- Holds one side of a plastic cover to the metal deck of a delivery robot's base. Two per robot, 4,000 a year.
- Datum: the line where the cover wall's inner face, carried down, meets the deck's top.
- The wall leans back 2 degrees from upright. An M4 screw comes through it from the front, square to the wall, 47.9 mm above the deck.
- The deck has an M4 thread 16 mm behind the datum line, in the same upright plane as the wall screw.
- The flat strip of wall reaches 10 mm to one side of the screws and 9 mm to the other. Beyond that it curves or turns away.
- A moulding closes the space 58 mm above the deck.
- Load: a hand pulling at the cover, 50 N at the wall screw.
- Indoors, with damp cleaning.

Two screws at nearly a right angle, 48 mm apart in height, call for a bent L. It's laser-cut from 4 mm S235, bent, drilled, tapped and zinc plated. No forming tool is needed for 4,000 a year.

The upright leg is bent to the wall's own 2 degrees, so the cover lies flat on it and the screw doesn't pull the plastic crooked. The leg is 55 mm high, 3 mm under the moulding above. Its 14 mm width stays on the flat strip, with 2 mm to spare at the tighter side.

The 4 mm thickness gives the M4 screw its thread without a nut, which nobody could hold behind the closed wall. It also carries the pull: 50 N x 48 mm = 2.4 N m. At the foot's 4.5 mm hole, the weakest section, 9.5 x 4²/6 = 25 mm3 gives about 95 MPa, well below the steel's 235.

The part in FreeCAD (millimetres):

```python
"""Neck bracket."""

import math
import FreeCAD as App
import Part
from FreeCAD import Vector

CLEAR = {3: 3.4, 4: 4.5, 5: 5.5, 6: 6.6}  # clearance holes; tapped holes are drawn at the thread's diameter
DRUM_WALL = 3
NECK_DRAFT = 2
NECK_SCREW = (214, 320)
DECK_Z = 267
DECK_T = 5
DECK_TOP = DECK_Z + DECK_T
BRACKET_FOOT = 24
BRACKET_SCREW = 16
NECK_BRACKET_T = 4
NECK_BRACKET_W = 14

NECK_BRACKET_H = NECK_SCREW[1] + 7 - DECK_TOP
NECK_BRACKET_LINE = [
    Vector(-BRACKET_FOOT, 0, 0),
    Vector(0, 0, 0),
    Vector(-NECK_BRACKET_H * math.tan(math.radians(NECK_DRAFT)), 0, NECK_BRACKET_H),
]


def folded(line, t, width):
    """A strip of thickness t along the line, bent with an inner radius of t."""
    start, bend, end = line
    a, b = (bend - start).normalize(), (end - bend).normalize()
    side = Vector(0, -1, 0)
    inner = bend + side.cross(a + b) * (t / (1 + a.dot(b)))
    points = [start, bend, end, end + side.cross(b) * t, inner, start + side.cross(a) * t]
    face = Part.Face(Part.makePolygon(points + [start]))
    face.translate(Vector(0, -width / 2, 0))
    strip = face.extrude(Vector(0, width, 0))
    for corner, radius in ((bend, 2 * t), (inner, t)):
        edges = [e for e in strip.Edges if e.CenterOfMass.distanceToPoint(corner) < 0.001]
        strip = strip.makeFillet(radius, edges)
    return strip


def neck_bracket_eye():
    """Where the neck's screw enters the bracket, and its way in."""
    lean = math.radians(NECK_DRAFT)
    z = NECK_SCREW[1] - DECK_TOP - DRUM_WALL * math.sin(lean)
    return Vector(-z * math.tan(lean), 0, z), Vector(-math.cos(lean), 0, -math.sin(lean))


bracket = folded(NECK_BRACKET_LINE, NECK_BRACKET_T, NECK_BRACKET_W)
bracket = bracket.cut(Part.makeCylinder(CLEAR[4] / 2, NECK_BRACKET_T + 2, Vector(-BRACKET_SCREW, 0, -1)))
bracket = bracket.cut(Part.makeCylinder(4 / 2, NECK_BRACKET_T + 1, *neck_bracket_eye()))

result = bracket
Part.show(result)
```
